- Joins the two handles of a pair of snips and lets them turn.
- Datum: outer face of the near wall, with the bolt running away from it.
- It passes four steel walls, each 2 mm thick, with 6 mm holes. The outer two belong to one handle and measure 15.6 mm overall. The inner two belong to the other, 11.2 mm overall, and turn on the bolt.
- Between the inner walls it carries a loose sleeve with a 6.4 mm bore.
- On the far side: 1 mm plain washer and M5 lock nut, at most 6.2 mm high.
- Tightening the nut must not pinch the handles, and the bolt must not turn with it.
- Load: 1.4 kN across the bolt. Quantity: 20,000 a year.

The nut must be tight while the handles stay free, so the shank is exactly as long as the stack, 15.6 mm. Washer and nut then seat on its end and not on the walls.

A straight knurl under the head, 6.15 mm over its crests and 1.8 mm long, is pressed into the near 6 mm hole and stops the bolt turning. The rest of the shank is 5.9 mm, for 0.1 mm of running play.

Each inner wall lies 2.2 mm inside an outer one. The bending is 700 N × 2.2 mm, or about 76 MPa in the shank, so ordinary bolt steel, 23MnB4, is enough. It is cold headed, with thread and knurl rolled, then hardened and plated. The M5 end is 8.8 mm long, which leaves at least 1.6 mm beyond the nut. The head is a smooth dome, 9.8 mm across and 2.8 mm high.

CAD program (FreeCAD, mm):

```python
"""Pivot bolt."""

import math

import FreeCAD as App
import Part
from FreeCAD import Vector

PIN_HOLE = 6
CHANNEL_W = 13
RAISED = 1.3
PIN_D, PIN_THREAD, PIN_THREAD_L = 5.9, (5, 0.8), 8.8  # M5; washer and nut tighten against the end of the shank
KNURL_D, KNURL_L = PIN_HOLE + 0.15, 1.8  # over the crests of a straight knurl; pressed into the near wall, it keeps each bolt from turning
DOME_D, DOME_H, DOME_RIM = 9.8, 2.8, 0.6
PIVOT_STACK = CHANNEL_W + 2 * RAISED
TIP_CHAMFER = 0.5


def dome_middle():
    """The point halfway along the dome's arc, which is level at the top."""
    rise = DOME_H - DOME_RIM
    radius = ((DOME_D / 2) ** 2 + rise**2) / (2 * rise)
    angle = math.atan2(rise, DOME_D / 2)
    return Vector(radius * math.sin(angle), 0, DOME_H - radius * (1 - math.cos(angle)))


def pin(stack):
    """A linkage bolt whose shank, from its head on, is as long as the stack of walls."""
    thread, pitch = PIN_THREAD
    length = stack + PIN_THREAD_L
    core = thread - 0.65 * pitch
    neck = stack + pitch  # the thread stops one pitch short of the shank
    top = Vector(0, 0, DOME_H)
    rim = Vector(DOME_D / 2, 0, DOME_RIM)
    dome = Part.Arc(top, dome_middle(), rim).toShape()
    outline = Part.makePolygon([
        rim,
        Vector(DOME_D / 2, 0, 0),
        Vector(KNURL_D / 2, 0, 0),
        Vector(KNURL_D / 2, 0, -KNURL_L),
        Vector(PIN_D / 2, 0, -KNURL_L),
        Vector(PIN_D / 2, 0, -stack),
        Vector(core / 2, 0, -stack),
        Vector(core / 2, 0, -neck),
        Vector(thread / 2, 0, -neck),
        Vector(thread / 2, 0, TIP_CHAMFER - length),
        Vector(thread / 2 - TIP_CHAMFER, 0, -length),
        Vector(0, 0, -length),
        top,
    ])
    profile = Part.Face(Part.Wire([dome] + outline.Edges))
    return profile.revolve(Vector(0, 0, 0), Vector(0, 0, 1), 360)


result = pin(PIVOT_STACK)
Part.show(result)
```
